This sheet, stacked to 46 mm, is the outer ring of a servo motor's stator. It closes the magnetic path round twelve teeth, whose field alternates at up to 250 Hz.

Measured from the motor's axis, with angles from the horizontal: the teeth are 11 mm wide, end at radius 56.5, and stand every 30° starting at 15°. Their coil formers reach out to 54.3. There must be no air gap at the tooth ends. Outside, the ring sits tight in an aluminium bore of 121.91 H6. A 4 mm dowel stops it from turning at 24.84 N m. The dowel points down, 10.5 mm left of the vertical centre line as seen from the encoder end, with its tip 58 mm above the axis, and the stack slides along the shaft's direction past it. We need 1.84 million sheets a year.

At 250 Hz solid iron would heat up, so the ring is built from 0.5 mm electrical steel, stamped and interlocked in the die.

Outside it is 122 +0.11/0, which is at least 0.065 mm tight in the cold bore and lets the die wear toward the upper limit. Warmed by 60 K, the aluminium bore grows about 0.07 mm more than the steel, so the least fit is then gone. The ring therefore goes in with retaining compound, which holds it together with the dowel when the motor is hot. Inside, twelve flats at 54.5 clear the coil formers. Twelve notches take the tooth ends; their floors lie at 56.47, so the ring is 0.06 tight across opposite teeth and leaves no gap. Each flank has 0.02 of play. About 4.5 mm of iron remains behind a tooth, less at the keyway.

The keyway is 4.1 wide with its floor at 57.8, which clears the dowel's tip by 0.2 and leaves about 1.8 mm of iron to the nearest notch. Six half-sheared pegs of 1.5 mm join the sheets. They sit behind every second tooth, and the tooth next to the keyway has none.

The part in build123d (millimetres):

```python
"""Yoke lamination."""

import math
from build123d import *

FRAME = 130
HALF = FRAME / 2
LOCK_D = 4
LOCK_L = 12
LOCK_X = -10.5
PLINTH_H = 5
PLINTH_Y = HALF + PLINTH_H
SLOTS = 12
SLOT_ANGLE = 360 / SLOTS
SHEET = 0.5
INTERLOCK_D, INTERLOCK_PIT, INTERLOCK_PEG, INTERLOCK_FIT = 1.5, 0.3, 0.25, 0.02
STATOR_OD = 122
TOOTH_W = 11
TOOTH_END = 56.5
YOKE_FLAT, YOKE_ROUND = 54.5, 4
TOOTH_FIT, TOOTH_PLAY = 0.06, 0.02  # the shrink fit across the teeth's ends; the play at each flank
BASE = (Align.CENTER, Align.CENTER, Align.MIN)


def polar(radius, angle):
    return radius * math.cos(math.radians(angle)), radius * math.sin(math.radians(angle))


def circle_of(pcd, count, first):
    return [polar(pcd / 2, first + 360 * k / count) for k in range(count)]


def repeated(points, count, first=0):
    """The corners of one pitch, turned round the whole circle."""
    return [(*tuple(Vector(*p[:2]).rotate(Axis.Z, first + 360 * k / count))[:2], *p[2:]) for k in range(count) for p in points]


def outline(points, plane=Plane.XY):
    """A sketch through corners (x, y), or (x, y, radius) where they are rounded."""
    with BuildSketch(plane) as sketch:
        with BuildLine():
            Polyline(*[p[:2] for p in points], close=True)
        make_face()
        for radius in sorted({p[2] for p in points if len(p) == 3}):
            corners = [Vector(*p[:2]) for p in points if p[2:] == (radius,)]
            fillet([v for v in sketch.vertices() if any((Vector(v) - c).length < 0.001 for c in corners)], radius)
    return sketch.sketch


TEETH = [SLOT_ANGLE * (k + 0.5) for k in range(SLOTS)]
TAN_SLOT = math.tan(math.radians(SLOT_ANGLE / 2))
NOTCH, NOTCH_FLOOR = TOOTH_W / 2 + TOOTH_PLAY, TOOTH_END - TOOTH_FIT / 2
YOKE = repeated([(YOKE_FLAT, -NOTCH, 0.3), (NOTCH_FLOOR, -NOTCH, 0.25), (NOTCH_FLOOR, NOTCH, 0.25), (YOKE_FLAT, NOTCH, 0.3), (YOKE_FLAT, YOKE_FLAT * TAN_SLOT, YOKE_ROUND)], SLOTS, TEETH[0])
LOCK_FLOOR = PLINTH_Y - LOCK_L - 0.2
LOCK_NOTCH = [(LOCK_X + a * (LOCK_D + 0.1) / 2, y, 0.3) for a, y in ((1, LOCK_FLOOR), (1, STATOR_OD / 2 + 0.5), (-1, STATOR_OD / 2 + 0.5), (-1, LOCK_FLOOR))]
YOKE_INTERLOCKS = circle_of(STATOR_OD / 2 + TOOTH_END, SLOTS // 2, TEETH[0])


def lamination(shape, interlocks):
    """A sheet with half-sheared pegs above and their pits below, by which the die presses it onto the stack."""
    with BuildPart() as sheet:
        extrude(shape, amount=SHEET)
        with Locations(*interlocks):
            Cylinder(INTERLOCK_D / 2, INTERLOCK_PIT, align=BASE, mode=Mode.SUBTRACT)
            with Locations((0, 0, SHEET)):
                Cylinder((INTERLOCK_D + INTERLOCK_FIT) / 2, INTERLOCK_PEG, align=BASE)
    return sheet.part


with BuildSketch() as yoke:
    Circle(STATOR_OD / 2)
    add([outline(YOKE), outline(LOCK_NOTCH)], mode=Mode.SUBTRACT)

result = lamination(yoke.sketch, YOKE_INTERLOCKS)
```
